A thin mast with a warning light stands beside the body of a delivery robot, and this foot holds it. The foot bolts to a flat, upright pad, 50 mm across, whose centre is the datum; the pad has three M4 threads at 16 mm radius, to the front, below and to the rear, and a 6 mm hole in the middle for the light's 2 mm lead. The mast's metal ferrule has an 11 mm spigot, 22 mm long, under a 14 mm shoulder. Its axis must stand upright 22 mm out from the pad, to pass the lid's edge, with the shoulder 40 mm above the datum. A branch may pull the mast's top, 627 mm up, with 10 N. The lead should not show. Rain, sun and 80 a year.

The lead has to turn a corner inside the part, from the pad's hole up into the ferrule. Two drilled holes could meet there, but in a sharp corner that would catch the lead. Powder printing rounds the corner at no extra cost, so the foot is PA12, painted against the sun.

A disc 50 mm across and 14 mm thick covers the pad and spreads the 6.3 N·m over three screws. The upright neck, 19 mm across, stands 22 mm out, sinks into the disc's face and ends below in a ball.

The socket is 11.2 mm wide and 23 mm deep, which leaves room for glue round the spigot and 1 mm under it. The ferrule's leverage is greatest at the socket's mouth, so a collar thickens the neck there to 22 mm.

The channel is 5 mm square. It starts at the back of the disc, bends with a rounded corner and opens into the socket, so the lead can be pushed through. Between a dry disc and the pad, rain could creep to the pad's hole, so the disc is bedded on a ring of sealant, 18 mm across, which lies between that hole and the screws. A thin bead is enough, and keeps out of the lead's way when the screws squeeze it flat.

The model, in OpenSCAD:

```openscad
/*
Mast foot.

The origin is the datum, at the pad's centre; z points out from the pad, y up and x to the robot's rear.
MAST_Y, FOOT_Y, FOOT_Z and FERRULE_Z are places in the robot's own axes, where z is up and -y points out from the pad.
*/

$fn = 96;

CLEAR_4 = 4.5;  // ISO 273 medium
MAST_Y = -336;
FOOT_Y = -314;
FOOT_Z = 633;
FOOT_D = 50;
FOOT_T = 14;
FOOT_SCREW_R = 16;
FERRULE_Z = 673;
FERRULE_SPIGOT = 11;
FERRULE_SPIGOT_L = 22;
FOOT_NECK_D = 19;
FOOT_COLLAR = [22, 7];
FOOT_COLLAR_EDGE = 1;
FOOT_FILLET = 4;
LEAD = 5;
FOOT_SCREWS = [180, 270, 360];

eps = 0.01;
stand_off = FOOT_Y - MAST_Y;
neck_l = FERRULE_Z - FOOT_Z;

function arc(centre, r, from, to, steps = 24) =
    [for (i = [0:steps])
        let (a = from + (to - from) * i / steps)
        centre + r * [cos(a), sin(a)]];

// Places children at the mouth of the socket, with z pointing out of it.
module at_socket() {
    translate([0, neck_l, stand_off]) rotate([-90, 0, 0]) children();
}

module pad() {
    rotate_extrude()
        polygon(concat(
            [[0, 0], [FOOT_D / 2, 0]],
            arc([FOOT_D / 2 - FOOT_FILLET, FOOT_T - FOOT_FILLET], FOOT_FILLET, 0, 90),
            [[0, FOOT_T]]
        ));
}

// The neck with its round end and chamfered collar, hanging from z = 0.
module neck() {
    r = FOOT_COLLAR[0] / 2;
    l = FOOT_COLLAR[1];
    e = FOOT_COLLAR_EDGE;
    rotate_extrude()
        polygon(concat(
            arc([0, -neck_l], FOOT_NECK_D / 2, -90, 0),
            [
                [FOOT_NECK_D / 2, -l],
                [r - e, -l],
                [r, -l + e],
                [r, -e],
                [r - e, 0],
                [0, 0]
            ]
        ));
}

// A square channel that runs up from the pad's back and bends into the socket.
module lead_channel() {
    inner = stand_off - LEAD / 2;
    outer = stand_off + LEAD / 2;
    bend = [inner - LEAD, LEAD / 2 + LEAD];
    rotate([0, -90, 0])
        linear_extrude(LEAD, center = true)
            polygon(concat(
                [[-1, -LEAD / 2]],
                arc(bend, 2 * LEAD, -90, 0),
                [[outer, 25], [inner, 25]],
                arc(bend, LEAD, 0, -90),
                [[-1, LEAD / 2]]
            ));
}

difference() {
    union() {
        pad();  // bedded on a ring of sealant round the pad's hole
        at_socket() neck();
    }
    at_socket()
        translate([0, 0, -FERRULE_SPIGOT_L - 1])
            cylinder(r = FERRULE_SPIGOT / 2 + 0.1, h = FERRULE_SPIGOT_L + 1 + eps);
    lead_channel();  // the beacon's lead
    for (angle = FOOT_SCREWS)
        rotate([0, 0, angle])
            translate([FOOT_SCREW_R, 0, -eps])
                cylinder(d = CLEAR_4, h = FOOT_T + 2 * eps);
}
```
